The flask tray of a shaking incubator, drawn out like a drawer. Datum: middle of its top surface; mm.
- Carries 10 kg: flasks in two rows, four of 131 across abreast at the back, two of 166 and one of 131 in front. Tube racks with magnetic feet also stand on it and must hold.
- Ball slides run beneath, with mounting faces at x ±261.5. M4 screws enter them at y −118, 22 and 162, 21 below the top.
- Flat side plates 2 thick share those screws, outside the tray.
- A spring plunger, M10 × 1, enters from the right at y −164, 21 below the top. It alone must decide where the tray stands when pushed home.
- The slides' support has walls that rise to 6 below the top. They stand between 236 and 249 from the middle, left and right, and the tray's back edge must clear them as it is drawn out.
- Users pull it by the fingers from the front.
- Taken out for washing; ethanol and 60 °C. 800 a year.

Magnets decide the material: steel, DC01, 1.5 mm thick. It is laser-cut, folded and powder-coated for washing.

Four flasks need 524 mm, so the tray is 526 wide, which also puts its folded sides against the slides' faces. Depth is 390 for two rows.

A flat sheet would not do. Spanning 523 mm between the slides under 100 N, 1.5 mm steel sags about 8 mm. So all four edges turn down. The sides and front are 38 mm deep, and the back 18 mm. The back lip is only 460 mm wide, so it passes between the support's walls with 6 mm to spare on each side. The front lip runs the full width and is also the handle.

The M4 screws pass through 5 mm holes. With the plunger home, the tray can shift by half a millimetre before they are tightened, so slides and lock do not fight each other. The plunger passes through a 10.2 mm hole on the right and screws into a nut welded inside, because the sheet is too thin to hold its thread.

The part in build123d (millimetres):

```python
"""Tray. Steel, for the magnets of tube racks. The origin is 190 below the middle of its top surface; x right, y back, z up."""

from build123d import *

THICK = 2
TRAY_W = 526
TRAY_D = 390
TRAY_TOP = 190
TRAY_LOW = 152
TRAY_T = 1.5
SLIDE_Z = 169
SLIDE_Y = 22
SLIDE_PITCH = 140
LOCK_Y = -164
RIGHT = Rot(0, 90, 0)
LOCK = Pos(TRAY_W / 2 + THICK, LOCK_Y, SLIDE_Z) * RIGHT
SLIDE_HOLES = [Pos(0, k * SLIDE_PITCH) for k in (-1, 0, 1)]
SLIDE_LINE = [Pos(0, SLIDE_Y, SLIDE_Z) * hole * RIGHT for hole in SLIDE_HOLES]


def folded(plane, span, t, *corners, radius=None):
    """Sheet t thick, lying to the left of a line through the corners, bent at each of them."""
    radii = ((radius or t) + t, radius or t)
    line, across = [Vector(corner) for corner in corners], Vector(*map(abs, plane.z_dir))
    lefts = [Vector(0, 0, 1).cross(b - a).normalized() for a, b in zip(line, line[1:])]
    inner = [p + (a + b) * t / (1 + a.dot(b)) for p, a, b in zip(line, lefts[:1] + lefts, lefts + lefts[-1:])]
    with BuildSketch(Plane(across * span[0], plane.x_dir, plane.z_dir)) as section:
        Polygon(*line, *inner[::-1], align=None)
        for p, q, a, b in zip(line[1:], inner[1:], lefts, lefts[1:]):
            for corner, r in zip((p, q), radii if a.cross(b).Z > 0 else radii[::-1]):
                fillet(section.vertices().sort_by_distance(corner)[0], r)
    extrude(section.sketch, span[1] - span[0], dir=across)


def block(xs, ys, zs, mode=Mode.ADD):
    with Locations((sum(xs) / 2, sum(ys) / 2, sum(zs) / 2)):
        Box(*(abs(b - a) for a, b in (xs, ys, zs)), mode=mode)


def pierce(places, d, depth=5):
    with Locations(*places):
        Hole(d / 2, depth)


x, y = TRAY_W / 2, TRAY_D / 2
with BuildPart() as tray:
    folded(Plane.XZ, (-y + 3 * TRAY_T, y - 2 * TRAY_T), TRAY_T, (x, TRAY_LOW), (x, TRAY_TOP), (-x, TRAY_TOP), (-x, TRAY_LOW))
    folded(Plane.YZ, (-x + 3 * TRAY_T, x - 3 * TRAY_T), TRAY_T, (0, TRAY_TOP), (-y, TRAY_TOP), (-y, TRAY_LOW))
    folded(Plane.YZ, (-230, 230), TRAY_T, (y + 1, TRAY_TOP - 18), (y + 1, TRAY_TOP), (-10, TRAY_TOP))
    block((-x, x), (-y, -y + TRAY_T), (TRAY_LOW, TRAY_TOP - 3 * TRAY_T))  # the front lip runs from side plate to side plate
    pierce(SLIDE_LINE, 5, TRAY_W)  # these screws are tightened with the lock home
    pierce([LOCK], 10.2)

result = tray.part
```
